This part ties the upright posts of a robot's pedestal together halfway up. Heights are from the underside of the pedestal's foot.

The posts stand in three pairs, each 165.1 mm deep front to back, and run from 23 to 583 mm. Their corners are rounded to 8 mm. Between neighbouring pairs there is a gap 170.3 mm wide; one part spans each gap and is welded to the posts at both ends. Leave the gap open from 400 mm upward, because hands and keys reach the screws under the top plate through it.

When the robot brakes, it pushes the pedestal sideways with 1,410 N, 760 mm up. Each end of the part then sees about 100 N m of bending. Two per pedestal, 200 a year.

Sideways braking makes the posts lean like the legs of a table. A stiff tie near mid-height roughly halves their free length.

The bar is a length of S235 box section, 152.4 x 76.2 x 6.35 mm, sawn square to 170.3 mm. Nothing else is done to it before welding.

- **Width:** 152.4 mm against posts 165.1 mm deep leaves 6.35 mm at front and back. The posts' rounded corners begin 1.65 mm inside the bar's faces, so the weld there fills the hollow between bar and corner; it has no flat step to lie on. The fillets along top and bottom carry the bending, about 1,300 N each.
- **Height:** 76.2 mm. Centred at 334 mm, its top is at 372 mm, below the space kept for hands and keys.
- **Strength:** 100 N m on a section modulus of 67,000 mm³ is 1.5 MPa. Stiffness is the point, and a closed section also resists twisting between the front and rear posts.

CAD program (CadQuery, mm):

```python
"""Cross bar, drawn from the middle of one end.

X runs along its width, Y up the posts and Z along its length. Y = 0 lies 334 mm above the underside of the pedestal's foot.
"""

import cadquery as cq

POST_W = 101.6
MID_POST_W = 76.2
POST_WALL = 6.35
POST_R = 8
PEDESTAL_W = 620
BAR_H = 76.2
BAR_D = 152.4
WINDOW_W = PEDESTAL_W / 2 - POST_W - MID_POST_W / 2


def box_section(width, height, wall, radius):
    outer = cq.Sketch().rect(width, height).vertices().fillet(radius).reset()
    inner = (
        cq.Sketch()
        .rect(width - 2 * wall, height - 2 * wall)
        .vertices()
        .fillet(radius - wall)
        .reset()
    )
    return outer.face(inner, mode="s")


result = (
    cq.Workplane("XY")
    .placeSketch(box_section(BAR_D, BAR_H, POST_WALL, POST_R))
    .extrude(WINDOW_W)
)
```
